A rotary indexer's collet lever swings 16° between two of these, one entering the iron body from above and one from below. Each goes in from outside through a 20 mm recess, 40 mm deep on the lower side, into a 1/2-20 hole (12.7 x 1.27 mm) through 14.8 mm of wall; measured inwards from the recess floor, the lever's outer face and its 9.53 mm bronze bushing both start at 16.3 mm, and the bushing ends at 22.65 mm. The pair must also hold the lever's height within 0.5 mm, each takes 1.0 kN sideways when the lever is forced against its open stop, coolant runs over them, and the yearly need is 2,400.

One turned piece serves as screw, pivot pin and end stop. It is made from 42CrMo4 bar, with a broached hexagon, and blackened.

The head seats on the recess floor, which fixes where everything further in lies. The thread ends in a shoulder at 16.05 mm, 0.25 mm short of the lever. With one bolt on each side, the lever can float 0.5 mm and no more, and tightening the bolts can't pinch it.

The pin is 9.47 mm across, 0.06 mm under the bushing's bore, and runs to 22.8 mm, so it supports nearly the whole bushing. The load acts 3.4 mm from the shoulder: 1,000 N x 3.4 mm / 83 mm³ = 41 MPa in bending.

A 19 mm head leaves only 0.5 mm all round in the recess, too little for a wrench, so it has a socket for a 3/8 in hexagon key. An 11 mm relief under the head lets it seat flat, with about 12.8 mm of thread still in the wall.

CAD program (OpenSCAD, mm):

```openscad
// Pivot bolt. The head seats on the recess floor at z = 0, and inwards is -z.
// PIVOT_SEAT, FORK_IN and FORK_OUT are distances of the recess floor and the
// lever's inner and outer faces from the lever's mid-plane.

$fn = 96;
eps = 0.01;

UNF_1_2_D = 12.7;
PIVOT_D = 9.53;
PIVOT_SEAT = 61.3;
FORK_IN = 38;
FORK_OUT = 45;
PIVOT_HEAD = [19, 7.5];    // diameter, height
PIVOT_SOCKET = [9.6, 4];   // across flats, depth
PIVOT_SHOULDER = FORK_OUT + 0.25 - PIVOT_SEAT;
PIVOT_TIP = FORK_IN + 0.5 - PIVOT_SEAT;
PIVOT_RELIEF = [11, -2, 2];   // diameter, z, width

head = PIVOT_HEAD[0];
high = PIVOT_HEAD[1];
pin = PIVOT_D - 0.06;

function toward(a, b, size) = a + size * (b - a) / norm(b - a);

// Revolves a half section through corners [diameter, z] or [diameter, z, chamfer].
module turned(points) {
    n = len(points);
    corners = [for (p = points) [p[0] / 2, p[1]]];
    rotate_extrude()
        polygon([
            for (i = [0 : n - 1])
                each len(points[i]) == 3
                    ? [toward(corners[i], corners[(i + n - 1) % n], points[i][2]),
                       toward(corners[i], corners[(i + 1) % n], points[i][2])]
                    : [corners[i]]
        ]);
}

module hexagon(flats, z, length) {
    translate([0, 0, z])
        cylinder(r = flats / 2 / cos(30), h = length, $fn = 6);
}

// Hexagon socket with a round relief 0.5 below its floor.
module socket(z, flats, deep) {
    hexagon(flats, z - deep, deep + eps);
    translate([0, 0, z - deep - 0.5])
        rotate([0, 0, 180 / $fn])
            cylinder(d = flats, h = 0.5 + eps);
}

difference() {
    turned([
        [0, PIVOT_TIP],
        [pin, PIVOT_TIP, 0.6],
        [pin, PIVOT_SHOULDER],
        [UNF_1_2_D, PIVOT_SHOULDER, 0.6],
        [UNF_1_2_D, PIVOT_RELIEF[1]],
        [PIVOT_RELIEF[0], PIVOT_RELIEF[1]],
        [PIVOT_RELIEF[0], PIVOT_RELIEF[1] + PIVOT_RELIEF[2]],
        [head, 0],
        [head, high, 2],
        [0, high]
    ]);
    socket(high, PIVOT_SOCKET[0], PIVOT_SOCKET[1]);
}
```
